Inside a kiosk's torso, two steel uprights carry the display and the shell. This part joins the lower end of one upright to the deck below it.

- Upright: square steel tube, 20 x 20 x 2, standing on the middle of the part, which is the datum.
- Deck: flat steel, 6 mm thick, with M6 threads through it 27 mm in front of the datum and 27 mm behind it.
- Load: 24 N m, fore and aft, from people pushing on the display.
- The frame must come off the deck with a hex key from above.
- Room on the deck: 44 mm across and 84 mm fore and aft.
- Dry, indoors. 200 a year.

The upright is steel tube, so a steel plate welded to its end is the shortest joint. The foot is laser cut from 6 mm S235, 32 x 76 mm with 6 mm corners, and coated together with the welded frame.

Two 6.6 mm holes match the deck's threads. At 27 mm from the middle, a 10 mm screw head stays 12 mm clear of the tube, which leaves room for the weld and the key.

If the foot tips about its end, 38 mm out, the far screw pulls with 24,000 x 65 / (65² + 11²) = 359 N. The near screw adds 61 N, so the end bears 420 N and bends the plate at the tube's face with 420 x 28 - 61 x 17 = 10,700 N mm. The section of 32 x 6² / 6 = 192 mm³ then sees 56 MPa, which is low for this steel.

An 8 mm hole in the middle opens into the tube.

The model, in OpenSCAD:

```openscad
// Frame foot.

$fn = 96;

M6_CLEAR = 6.6;  // ISO 273 medium hole
DECK_T = 6;
FRAME_FOOT = [32, 76];
FOOT_BOLT = 27;
CORNER_R = 6;
CENTRE_D = 8;
eps = 0.01;


// Round holes through the deck.
module holes(points, d) {
    for (p = points)
        translate([p[0], p[1], -eps])
            cylinder(d = d, h = DECK_T + 2 * eps);
}


difference() {
    linear_extrude(DECK_T)
        offset(r = CORNER_R)
            square(FRAME_FOOT - 2 * [CORNER_R, CORNER_R], center = true);
    holes([[0, -FOOT_BOLT], [0, FOOT_BOLT]], M6_CLEAR);
    holes([[0, 0]], CENTRE_D);
}
```
